The junction box of a laboratory measuring machine needs a cover, which also carries the latching stop button. Someone in a hurry will strike that button with the flat of the hand.

Take the box's centre as datum, x along it and y to the back. The tray below is 170 x 92 with open-topped walls that end 0.2 short of the cover. Four pillars with M3 threads hold the cover, at x −57 and 71.5, y ±32. The stop switch has a 16 mm threaded neck, clamped by a panel nut, at x 52, y −25. An M4 earth screw goes at x −30, y −22. It must come off with a hex key for service. One is needed.

The pillars carry this cover, so it needs no folded rim: a flat plate cut by laser is enough. I make it of 5052-H32, 1.52 mm thick, so that it conducts to the earth screw.

It is 170 x 92 mm with rounded corners, flush with the tray. The four 3.4 mm holes let M3 screws through to the pillars.

The button's 16.2 mm hole lies only 21 mm from the nearest pillar. A blow therefore goes almost straight down into the box and bends little of the sheet. In the middle of the plate the same sheet would give much more.

A 4.5 mm hole takes the earth screw. The pillar holes are off centre along x, so the plate fits only one way round with its top face up.

The part in FreeCAD (millimetres):

```python
"""Box lid."""

import FreeCAD as App
import Part
from FreeCAD import Vector

CLEARANCE = {3: 3.4, 4: 4.5, 5: 5.5, 6: 6.6, 8: 9.0}
BOX_L = 170
BOX_W = 92
SHEET = 1.52
BEND_R = 1.6
BOARD_SCREWS = [(x, y) for x in (-57, 71.5) for y in (-32, 32)]
STOP_HOLE, STOP_BUTTON_AT, LID_EARTH = 16.2, (52, -25), (-30, -22)
BEND = BEND_R + SHEET


def make_box_lid():
    lid = Part.makeBox(BOX_L, BOX_W, SHEET, Vector(-BOX_L / 2, -BOX_W / 2, 0))
    corners = [
        e for e in lid.Edges
        if abs(e.Vertexes[0].Z - e.Vertexes[1].Z) > SHEET / 2
    ]
    lid = lid.makeFillet(BEND, corners)

    holes = [Part.makeCylinder(CLEARANCE[3] / 2, SHEET + 2, Vector(x, y, -1))
             for x, y in BOARD_SCREWS]
    holes.append(Part.makeCylinder(CLEARANCE[4] / 2, SHEET + 2, Vector(*LID_EARTH, -1)))
    holes.append(Part.makeCylinder(STOP_HOLE / 2, SHEET + 2, Vector(*STOP_BUTTON_AT, -1)))
    return lid.cut(holes)


result = make_box_lid()
Part.show(result)
```
